- The wide lower body shell of an indoor robot, tapering up to a narrow waist.
- Datum: floor and the vertical centre axis, mm.
- Top: hangs from the next shell at z 580, outside radius 81.5, inside radius 67, by four M3 screws from below at radius 73, midway between front, rear and sides.
- Two masts and the cables rise through the waist, within radius 51; the shell is lowered over the masts.
- Foot: surrounds a hoop of radius 166 that ends at z 238; the ring below it, radius 170, ends at z 230. Heights of the stacked shells scatter by a few millimetres.
- A deck at z 235 to 238 has four rubber grommets with 8 mm bores, at radius 148 and 15, 165, 225 and 315° from the robot's left, counterclockwise seen from above. They centre the foot but mustn't carry it.
- Equipment on the deck reaches radius 158 up to z 262, and 154 up to z 274, but leaves 15 mm free round each grommet's centre.
- Rear: a flush service cover, z 310 to 423, 160 wide below and 124 above, with four M3 screws.
- Load: knocks and a 15 N push.
- 15 a year.

This shell hangs from its top and is only steadied at its foot. At 15 a year a mould for something 340 mm across is out of the question; sintered PA12 gives the curve, ledge, pegs and screw seats in one piece, printed wide end down.

The wall is about 3 mm. The foot runs straight up to about z 270 to clear the equipment, then flares in to radius 81.5. It starts at z 233, leaving 3 mm over the ring below for the scatter in height, and has 1 mm of play round the hoop.

Four 8 mm pegs with tapered tips enter the grommets and can slide in them; their lugs stay 8 mm above the deck, so no weight lands there. At the top a 6 mm spigot, 0.3 mm smaller in radius than the upper shell, centres the joint.

Round the rear opening a 7 mm ledge carries the cover, with bosses for four M3 inserts.

CAD program (build123d, mm):

```python
"""Lower skirt."""

import functools
import math
from build123d import *

WALL = 3
LAP_PLAY = 0.3
BODY_R = 170
WINDOW_TOP = 230
SKIRT_Z = WINDOW_TOP + 3
SEAM_Z = 580
SKIRT_R = BODY_R - 0.2  # to stay inside the printer's room
KNEE_Z, KNEE_R = 274, 25
LOWER_FLARE = [(SKIRT_R, KNEE_Z), (152, 320), (134, 366), (118, 413), (106, 457), (93, 515), (81.5, SEAM_Z)]  # radius, height
SEAM_EDGE = 0.6
DECK_T = 3
LUG_T = 6
BAR = 20
LOWER_DECK_Z, RAIL_SPACER = 112, (16, 15)  # spacer: diameter and height. From here the heights add up to the deck's, z 235
LOWER_DECK_TOP = LOWER_DECK_Z + DECK_T
RAIL_Z = LOWER_DECK_TOP + RAIL_SPACER[1]
RAIL_TOP = RAIL_Z + BAR
UPRIGHT_L = 85
UPPER_DECK_Z = RAIL_TOP + UPRIGHT_L
UPPER_DECK_TOP = UPPER_DECK_Z + DECK_T
SKIRT_SCREW_R, SKIRT_FLANGE, SKIRT_SPIGOT_R = 73, 4, 67
PEG_D = 8
PEG_R = 148
PEG_ANGLES = (15, 165, 225, 315)
PEG_LUG_Z = UPPER_DECK_TOP + 8
HATCH_Z, HATCH_W, HATCH_LEDGE, HATCH_PLAY = (310, 423), (160, 124), 7, 0.4  # at the back: bottom and top
HATCH_SCREW_ANGLE, HATCH_LEAN = 26, 20
CLEAR = {2: 2.4, 2.5: 2.9, 3: 3.4, 4: 4.5, 5: 5.5, 8: 8.5}  # clearance holes
INSERT_L = 6  # heat-set inserts: the hole is 1 over the thread and 2 deeper than the insert
SIDES = (-1, 1)
UNDER = (Align.CENTER, Align.CENTER, Align.MAX)
CUT = Mode.SUBTRACT
UP = (0, 0, 1)
BACK = (0, 1, 0)


def polar(r, angle):
    return r * math.cos(math.radians(angle)), r * math.sin(math.radians(angle))


def circle_of(pcd, count, start=45):
    return [polar(pcd / 2, start + k * 360 / count) for k in range(count)]


def facing(point, way=UP):
    """A place whose z axis points that way."""
    return Location(Plane(origin=point, z_dir=way))


def level(spots, z, way=UP):
    return [facing((x, y, z), way) for x, y in spots]


def holes(places, d, depth):
    """Flat-bottomed holes into the part being built, each down from its place."""
    with Locations(*places):
        Cylinder(d / 2, depth, align=UNDER, mode=CUT)


def bosses(places, d, height):
    with Locations(*places):
        Cylinder(d / 2, height, align=UNDER)


def insert_holes(places, thread):
    holes(places, thread + 1, INSERT_L + 2)


SKIRT_SPOTS = circle_of(2 * SKIRT_SCREW_R, 4)
PEGS = [polar(PEG_R, a) for a in PEG_ANGLES]
HATCH_SEATS = [Rot(0, 0, s * HATCH_SCREW_ANGLE) * Pos(0, r, z) * Rot(HATCH_LEAN - 90, 0, 0) * Pos(0, 0, -WALL - 1) for r, z in LOWER_FLARE[1:4:2] for s in SIDES]


def inside_of(flare):
    """The same flare, a wall's thickness further in."""
    near = [(flare[max(k - 1, 0)], flare[min(k + 1, len(flare) - 1)]) for k in range(len(flare))]
    return [(r - WALL * math.hypot(1, (b[0] - a[0]) / (b[1] - a[1])), z) for (r, z), (a, b) in zip(flare, near)]


LOWER_ROOM = [(BODY_R - WALL, KNEE_Z), *inside_of(LOWER_FLARE)[1:-1], (LOWER_FLARE[-1][0] - WALL + 0.6, SEAM_Z - SKIRT_FLANGE)]


@functools.cache
def lower_skirt_wall():
    seam_r, spigot = LOWER_FLARE[-1][0], SKIRT_SPIGOT_R - LAP_PLAY
    with BuildPart() as p:
        with BuildSketch(Plane.XZ) as section:
            with BuildLine():
                Polyline(LOWER_ROOM[0], (BODY_R - WALL, SKIRT_Z), (SKIRT_R, SKIRT_Z), LOWER_FLARE[0])
                flare = Spline(*LOWER_FLARE[:-1], (seam_r, SEAM_Z - SEAM_EDGE))
                Polyline(flare @ 1, (seam_r - SEAM_EDGE, SEAM_Z), (spigot, SEAM_Z), (spigot, SEAM_Z + 5), (spigot - 1, SEAM_Z + 6), (spigot - WALL, SEAM_Z + 6), (spigot - WALL, SEAM_Z - SKIRT_FLANGE), LOWER_ROOM[-1])
                Spline(*LOWER_ROOM)
            make_face()
            fillet(section.vertices().filter_by(lambda v: abs(v.Y - KNEE_Z) < 0.01), KNEE_R)
        revolve(axis=Axis.Z)
    return p.part


def hatch_outline(grow, corner):
    with BuildSketch(Plane.XZ) as s:
        (low, high), (wide, narrow) = (HATCH_Z[0] - grow, HATCH_Z[1] + grow), [w / 2 + grow for w in HATCH_W]
        Polygon((-wide, low), (wide, low), (narrow, high), (-narrow, high), align=None)
        fillet(s.vertices(), corner)
    return s.sketch


def hatch_layer(radii, grow):
    """What lies between two distances from the skirt's inner face, within the hatch's outline."""
    with BuildPart() as p:
        with BuildSketch(Plane.XZ):
            with BuildLine():
                faces = [Spline(*[(r + shift, z) for r, z in LOWER_ROOM]) for shift in radii]
                Line(faces[0] @ 0, faces[1] @ 0)
                Line(faces[0] @ 1, faces[1] @ 1)
            make_face()
        revolve(axis=Axis.Z)
        extrude(hatch_outline(grow, 6 + grow), BODY_R + 20, dir=BACK, mode=Mode.INTERSECT)
    return p.part


with BuildPart() as p:
    add(lower_skirt_wall())
    holes(level(SKIRT_SPOTS, SEAM_Z), CLEAR[3], SKIRT_FLANGE)
    add(hatch_layer((-WALL - HATCH_PLAY, WALL / 2), HATCH_LEDGE))  # ledge and opening of the service hatch
    add(hatch_layer((-HATCH_PLAY, 2 * WALL), 0), mode=CUT)
    extrude(hatch_outline(-HATCH_LEDGE, 24), BODY_R, dir=BACK, mode=CUT)
    bosses(HATCH_SEATS, 9, 10)
    holes([seat * Pos(0, 0, 2) for seat in HATCH_SEATS], 11, 2)
    insert_holes(HATCH_SEATS, 3)
    with BuildSketch(Plane.XY.offset(PEG_LUG_Z)):  # lugs and pegs that centre the foot on the upper deck
        for a in PEG_ANGLES:
            with Locations(Rot(0, 0, a) * Pos(PEG_R, 0)):
                Circle(7)
                Rectangle(BODY_R - WALL + 1 - PEG_R, 14, align=(Align.MIN, Align.CENTER))
    extrude(amount=LUG_T)
    bosses(level(PEGS, PEG_LUG_Z), PEG_D, PEG_LUG_Z - UPPER_DECK_Z + 5)
    with Locations(*level(PEGS, UPPER_DECK_Z - 5)):
        Cone(PEG_D / 4, PEG_D / 2, 4, align=UNDER)

result = p.part
```
